80 of these sheets make the 40 mm stator stack of a three-phase, four-pole servo motor: 48,000 a year. All sizes are from the shaft axis.

- Rotor: 25.2 across, running gap at least 0.35.
- Flux: 0.54 mWb a pole, at up to 267 Hz.
- Winding: twelve coil sides, evenly spaced, each of 120 wires 0.352 over the enamel, drawn in from the bore. Each lies in 0.25 insulation, doubled beside the bore; the wires may fill at most 55 % of the room inside.
- Housing: aluminium, bore 49 JS7. Its grip alone must hold 1.4 Nm from cold up to 120 °C.
- The sheets must become one rigid stack before winding, with nothing standing out beyond the housing's bore.
- Cogging should be low.

At 48,000 a year a progressive die pays. It punches notches, slots and bore, then blanks the ring from 0.5 mm M400-50A.

The 26 bore leaves a 0.4 gap. Twelve slots lie between parallel teeth 3.2 wide, and their round floors end at 19.9. That leaves 4.6 mm of iron behind them: half a pole's flux, 0.27 mWb over 4.6 x 40 mm, is about 1.5 T. Inside its insulation each slot has some 22.5 mm², of which 120 wires take 11.7, or 52 %. The openings are 1.8, wide enough for the wires to pass a few at a time and narrow enough to limit cogging.

Four weld notches, 0.74 deep, sit behind teeth, where the iron is deepest, and keep the weld below the outside.

The program draws the sheet as ground. The die must blank it at 49.3, which leaves 0.2 across to clean up, and the welded stack is ground to 49.08 ± 0.008. Heat takes 49 x 11e-6 x 100 = 0.054 mm of the grip, and even the loosest pair of sizes begins with 0.06.

CAD program (FreeCAD, mm):

```python
"""Lamination."""

import math
import FreeCAD as App
import Part
from FreeCAD import Vector

STATOR_D = 49
SHEET_T = 0.5
STATOR_BORE, SHRINK = 26, 0.08  # on the ground stack; the fit stays tight up to 120 °C
SLOTS, TOOTH_W, SLOT_OPENING = 12, 3.2, 1.8
SLOT_PITCH = 360 / SLOTS
SLOT_MOUTH, SLOT_FLOOR, SLOT_MOUTH_R = 13.9, 19.9, 0.3  # a pear-shaped slot between parallel teeth; mouth and floor from the axis
FLANK = math.radians(SLOT_PITCH / 2)
SLOT_CENTRE = (SLOT_FLOOR + TOOTH_W / 2) / (1 + math.sin(FLANK))
SLOT_R = SLOT_FLOOR - SLOT_CENTRE
WELD_NOTCH_D, WELD_NOTCH_AT, WELD_NOTCHES = 3, 25.3, 4

ORIGIN, AXIS = Vector(0, 0, 0), Vector(0, 0, 1)


def slot_side(radius):
    """Half the slot's width at that distance from the axis, beside a parallel tooth."""
    return radius * math.tan(FLANK) - TOOTH_W / 2 / math.cos(FLANK)


def waist():
    """Where a slot's straight flank meets its round floor."""
    return SLOT_CENTRE - SLOT_R * math.sin(FLANK), SLOT_R * math.cos(FLANK)


def slot_section(mouth):
    side = [(mouth, slot_side(mouth)), waist()]
    other = [(x, -y) for x, y in side]
    points = [Vector(x, y, 0) for x, y in side[::-1] + other]
    edges = [Part.LineSegment(a, b).toShape() for a, b in zip(points, points[1:])]
    edges.append(Part.Arc(points[-1], Vector(SLOT_FLOOR, 0, 0), points[0]).toShape())
    return Part.Face(Part.Wire(edges))


WELD_NOTCH_ANGLES = [SLOT_PITCH / 2 + 360 / WELD_NOTCHES * k for k in range(WELD_NOTCHES)]

slot = slot_section(SLOT_MOUTH).extrude(Vector(0, 0, SHEET_T))
mouth_corners = [
    e for e in slot.Edges
    if abs(e.CenterOfMass.x - SLOT_MOUTH) < 1e-4 and abs(e.CenterOfMass.z - SHEET_T / 2) < 1e-4
]
slot = slot.makeFillet(SLOT_MOUTH_R, mouth_corners)
opening = Part.makeBox(
    2 * SLOT_OPENING, SLOT_OPENING, SHEET_T,
    Vector(SLOT_MOUTH - SLOT_OPENING, -SLOT_OPENING / 2, 0),
)
slot = slot.fuse(opening).removeSplitter()
notch = Part.makeCylinder(WELD_NOTCH_D / 2, SHEET_T, Vector(WELD_NOTCH_AT, 0, 0))

# the seam of the outer cylinder lies in a weld notch
lamination = Part.makeCylinder((STATOR_D + SHRINK) / 2, SHEET_T).rotated(ORIGIN, AXIS, WELD_NOTCH_ANGLES[0])
lamination = lamination.cut(Part.makeCylinder(STATOR_BORE / 2, SHEET_T))
lamination = lamination.cut([slot.rotated(ORIGIN, AXIS, SLOT_PITCH * k) for k in range(SLOTS)])
lamination = lamination.cut([notch.rotated(ORIGIN, AXIS, a) for a in WELD_NOTCH_ANGLES])

result = lamination
Part.show(result)
```
